- A prop between a robot's motor plate and the flank of its plastic shell, so that the shell doesn't drum or cave in there.
- Datum: x from the robot's middle, y from the wire's plane (forward is negative), z from the ground.
- Motor plate: front face at y = -66, with an M4 screw through it at x = 166, z = 321 that stands out 8 mm. To tension the drive belts the plate slides down by about 1 mm; the shell stays where it is.
- Shell: 3 mm thick, outer skin at about y = -178 on the same line. It leans back about 12 degrees and turns about 5 degrees sideways. An M4 x 8 screw comes in square to it.
- Room: a side plate stands at x = 187.
- Load: a 100 N push on the shell; 18 Hz shaking; -40 °C.
- The shell is taken off for service. 100 a year.

The far end must match a skin that slopes two ways, with a screw hole at the same slant. Sawn bar would need an angled fixture for that; a PA12 print from nylon powder gets both in one go, and 100 a year pays for no mould.

The stem is 12 mm thick and about 109 mm long, trimmed to the shell's inner surface. As a strut with hinged ends it would buckle at π² x 1700 x 1018 / 109² = 1.4 kN, against a push of 100 N. It stays 15 mm clear of the side plate.

Both ends have 5 mm holes for brass M4 inserts, since the shell's screw is undone at every service. The hole at the plate is 9 deep and runs along the stem, so the 8 mm of screw ends 1 mm above its floor. The one at the shell is square to the skin and 8 deep.

When the belts are tensioned, the far end sinks about 1 mm with the plate, and the shell's 4.5 mm hole gives the screw only 0.25 mm of play. Bending the stem back by 1 mm takes only 3 x 1700 x 1018 x 1 / 109³ = 4 N, but a scriber that lifts it fills the hole the screw needs, and the stem springs back when it is drawn out. So the shell's hole must reach 1 mm further down, as an upright slot of 4.5 x 5.5 mm; the screw's 7.6 mm button head still covers it.

The far end and its hole slant by 13 degrees, and a plain round stem wouldn't show how far to turn it on the plate's screw; half a turn out, the hole points 26 degrees away from the shell's screw. So the top of the stem has a notch at the plate, 1 mm wide, 0.5 deep and 5 long, which is held upright while that screw is tightened. The shell's model still lacks its slot, which is asked of that piece's designer.

CAD program (FreeCAD, mm):

```python
"""Head post."""

import math

import FreeCAD as App
import Part
from FreeCAD import Vector

PY = Vector(0, 1, 0)
NY = Vector(0, -1, 0)
SIDES = (1, -1)  # +X end, -X end
PLATE_Y = -58
PLATE_T = 8
PLATE_FACE = PLATE_Y - PLATE_T
SHELL_WALL = 3
SHELL_CORNER = 9
SHELL_LEAN, SHELL_DRAFT = 6, 3  # it leaves its tool forward and a little upward
SHELL_ROWS = [
    (130, -197, 180, 2, 208, 208),
    (235, -197, 180, 2, 208, 208),
    (265, -190, 168, 6, 209, 212),
    (295, -184, 156, 12, 218, 230),
    (322, -178.5, 150, 16, 230, 249),
    (348, -173, 146, 18, 233, 254),
    (370, -168.5, 145, 18, 233, 251),
    (378, -164, 146, 18, 232, 249),
    (384, -156, 148, 17, 232, 247),
    (440, -12, 196, 2, 230, 220),
]
SHELL_FLANK = (1, 6)  # the rows between which the post meets the shell
POSTS = [(166, 321), (-125, 339)]
BOSS_D = 12
NOTCH_W, NOTCH_L, NOTCH_DEPTH = 1, 5, 0.5  # it marks the stem's top, and is held upright while the plate's screw is tightened
INSERT_D, INSERT_L = {3: 4, 4: 5}, {3: 4, 4: 6}
LEAN = math.radians(SHELL_LEAN)


def shell_section(row, corner, depth):
    z, y, flat, fall, *halves = row
    draft, sides, ends = math.radians(SHELL_DRAFT), [], []
    for side, half in zip(SIDES, halves):
        turn = 2 * math.atan2(fall, half - corner - flat)
        radius = (half - corner - flat) / math.sin(turn) + corner
        points = [(flat, 0), (flat + radius * math.sin(turn / 2), radius * (1 - math.cos(turn / 2)))]
        start, end = turn - math.pi / 2, -draft
        for angle in (start, (start + end) / 2, end):
            points.append((half - corner + corner * math.cos(angle), fall + corner + corner * math.sin(angle)))
        points.append((points[-1][0] + math.tan(draft) * (depth - points[-1][1]), depth))
        a, ab, b, bc, c, d = [Vector(side * u, y + v * math.cos(LEAN), z - v * math.sin(LEAN)) for u, v in points]
        sides.append([Part.Arc(a, ab, b).toShape(), Part.Arc(b, bc, c).toShape(), Part.makeLine(c, d)])
        ends.append((a, d))
    front, back = [Part.makeLine(*pair) for pair in zip(*ends)]
    return Part.Wire(sides[0] + [back] + sides[1][::-1] + [front])


def shell_rows(wall):
    """The rows, moved in by a wall."""
    up, rows = Vector(math.sin(LEAN), math.cos(LEAN), 0), []
    for k, (z, y, flat, fall, *halves) in enumerate(SHELL_ROWS):
        before, after = SHELL_ROWS[max(k - 1, 0)], SHELL_ROWS[min(k + 1, len(SHELL_ROWS) - 1)]
        runs = [Vector(y - before[1], z - before[0], 0), Vector(after[1] - y, after[0] - z, 0)]
        runs = [run.normalize() for run in runs if run.Length > 0]
        along = sum(runs, Vector()).normalize()
        shift = Vector(along.y, -along.x, 0) * (wall / along.dot(runs[0]))
        rise = Vector(after[1] - before[1], after[0] - before[0], 0).dot(up)
        slopes = [(b - a) / rise for a, b in zip(before[4:], after[4:])]
        rows.append((z + shift.y, y + shift.x, flat, fall, *(half - wall * math.hypot(1, s) + s * shift.dot(up) for half, s in zip(halves, slopes))))
    return rows


def shell_flank(wall=0):
    """The flank of the shell's outer body, or with a wall the room inside it."""
    first, last = SHELL_FLANK
    sections = [shell_section(row, SHELL_CORNER - wall, 330 + wall) for row in shell_rows(wall)[first:last + 1]]
    return Part.makeLoft(sections, True, False, False, 8)


def shell_seat(start, way):
    """Where a line from outside meets the shell, square to its skin."""
    shell = shell_flank()
    inside = shell.common(Part.makeLine(start, start + way * (PLATE_FACE - start.y)))
    spot = min((v.Point for v in inside.Vertexes), key=lambda p: (p - start).Length)
    skin = min(shell.Faces, key=lambda f: f.distToShape(Part.Vertex(spot))[0])
    normal = skin.normalAt(*skin.Surface.parameter(spot))
    return spot, normal if normal.dot(way) < 0 else normal * -1


k = 0

x, z = POSTS[k]
top, outward = shell_seat(Vector(x, -300, z), PY)
foot = Vector(x, PLATE_FACE, z)

stem = Part.makeCylinder(BOSS_D / 2, PLATE_FACE - top.y, foot, NY)
stem = stem.common(shell_flank(SHELL_WALL))

# For brass heat-set inserts, with room for the screw's tip below them
foot_hole = Part.makeCylinder(INSERT_D[4] / 2, INSERT_L[4] + 3, foot, NY)
top_hole = Part.makeCylinder(INSERT_D[4] / 2, INSERT_L[4] + 2 + SHELL_WALL, top, outward * -1)

notch = Part.makeBox(
    NOTCH_W, 2 * NOTCH_L, 2 * NOTCH_DEPTH,
    Vector(x - NOTCH_W / 2, PLATE_FACE - NOTCH_L, z + BOSS_D / 2 - NOTCH_DEPTH),
)

result = stem.cut(foot_hole).cut(top_hole).cut(notch)
Part.show(result)
```
